A slim post carries a sensor beside a conveyor, and it must not sway, or the beam misses its target. The post is 30 mm square, 1120 mm high, and stands on one anchored foot. A stout fence post, 50 mm square, stands in line with it.

With the sensor post's axis as x = 0, the fence post's axis is at x = 200 mm. Tie the first to the second at 1012 mm above the floor. Somebody may knock the top of the sensor post with 100 N across the line of the posts. The area is hosed down daily. One piece a year.

The gap between the posts' faces is 200 - 15 - 25 = 160 mm, and one short tie fills it.

If the foot is taken as a hinge, the 100 N knock puts 100 x 1120 / 1012 = 111 N on the tie's end. It acts as a cantilever from the fence post. The push comes from the sensor post's axis, 160 + 15 = 175 mm out, which makes 19.4 N m at its root. Square tube of 20 x 20 x 1.5 mm has a section modulus of 637 mm³, so the stress is 30 MPa.

At 20 mm it is narrower than both posts, which leaves flat tube all round for the weld. Both ends are shut by the posts, so no water gets in. It is 304 tube with two square saw cuts and no holes.

The part in build123d (millimetres):

```python
"""Muting stay: the tie from the sensor post to the fence post.

It is drawn along z: z = 0 is its end on the sensor post's face, at x = 15 in the brief.
FENCE_X and MUTING_X are the posts' axes from the origin of the whole machine; only their difference counts here.
"""

from build123d import *

TUBE_60, TUBE_50, TUBE_40, TUBE_30, TUBE_20 = (60, 60, 3), (50, 50, 2.5), (40, 40, 2), (30, 30, 2), (20, 20, 1.5)
HALF_60, HALF_50, HALF_40, HALF_30, HALF_20 = (tube[0] / 2 for tube in (TUBE_60, TUBE_50, TUBE_40, TUBE_30, TUBE_20))
FENCE_X = [1650, 3525]
MUTING_X = 1450


def box_section(tube):
    width, height, wall = tube
    with BuildSketch() as section:
        RectangleRounded(width, height, wall)
        Rectangle(width - 2 * wall, height - 2 * wall, mode=Mode.SUBTRACT)
    return section.sketch


with BuildPart() as piece:
    extrude(box_section(TUBE_20), FENCE_X[0] - HALF_50 - MUTING_X - HALF_30)

result = piece.part
```
